This ring turns the inward push of fourteen balls into the pull on a collet's draw tube. The balls are 8 mm in diameter. A cage holds them in one plane, and they move from radius 23.1 to 22.0 as the closer shuts. Over that stroke the ring must move rearward by 0.5 mm or more.

The ring sits permanently on the tube, on a 35.26 mm seat. Its rear face pushes against a shoulder 16.3 mm behind the ball plane. The cage has a 45.4 mm bore around it, and a fixed wall stands 3.4 mm in front of the ball plane.

Full pull is 5 kN, shared by all balls, thousands of times a month, in moly grease. The balls must not dent the ring. 1,500 a year.

Denting decides this part. I use 100Cr6, turned, hardened and ground.

With the balls in, they touch the ring at 33° to the axis, so each carries 5,000 / (14 × cos 33°) = 426 N. On a straight cone Hertz's formula gives about 4,200 MPa, right at the denting limit of hardened bearing steel. I grind the track hollow instead, with a 9 mm radius against the ball's 4 mm, and the figure falls to about 3,500 MPa. The hollow also changes the angle along the stroke: 1.1 mm of ball movement gives 0.54 mm of pull.

The ring is 14.3 mm long and 45 mm outside, 0.2 mm clear of the cage all round. Its 35.2 mm bore is a 0.06 mm press on the seat. The press only has to locate it, since the pull goes through the rear face into the shoulder. A 0.6 mm chamfer at the rear of the bore clears the shoulder's corner.

The part in build123d (millimetres):

```python
"""Cone ring. z runs rearward from its front face, which lies 2 mm behind the ball plane when the balls are in.

BALL_X, CONE_X, TRACK_X and KNOB_X count rearward from a datum 111 mm in front of the ball plane.
"""

from math import cos, radians, sin
from build123d import *

BALL_D = 8
BALL_R = 22
BALL_X = 111
CONE_D, CONE_BORE, CONE_X, CONE_ANGLE, TRACK = 45, 35.2, 113, 33, 9  # the balls' track is hollow, like a bearing's
TRACK_R, TRACK_X = BALL_R + (TRACK - BALL_D / 2) * sin(radians(CONE_ANGLE)), BALL_X - (TRACK - BALL_D / 2) * cos(radians(CONE_ANGLE))
KNOB_X = 127.3
CUT = Mode.SUBTRACT


def nearest(shapes, *points):
    return [min(shapes, key=lambda shape: shape.distance_to(point)) for point in points]


def outline(*corners):
    """A face from its corners (u, v) or (u, v, radius)."""
    with BuildSketch() as sketch:
        with BuildLine():
            Polyline(*[corner[:2] for corner in corners], close=True)
        make_face()
        for u, v, radius in (corner for corner in corners if corner[2:]):
            fillet(nearest(sketch.vertices(), (u, v)), radius)
    return sketch.face()


def half_section(*corners):
    """The half section of a round piece from its corners (diameter, z) or (diameter, z, chamfer)."""
    with BuildSketch() as sketch:
        add(outline(*[(corner[0] / 2, corner[1]) for corner in corners]))
        for d, z, size in (corner for corner in corners if corner[2:]):
            chamfer(nearest(sketch.vertices(), (d / 2, z)), size)
    return Plane.XZ * sketch.face()


length = KNOB_X - CONE_X
with BuildPart() as cone:
    revolve(half_section((CONE_BORE, 0), (CONE_D, 0), (CONE_D, length, 0.4), (CONE_BORE, length, 0.6)))
    with Locations((0, 0, TRACK_X - CONE_X)):
        Torus(TRACK_R, TRACK, mode=CUT)

result = cone.part
```
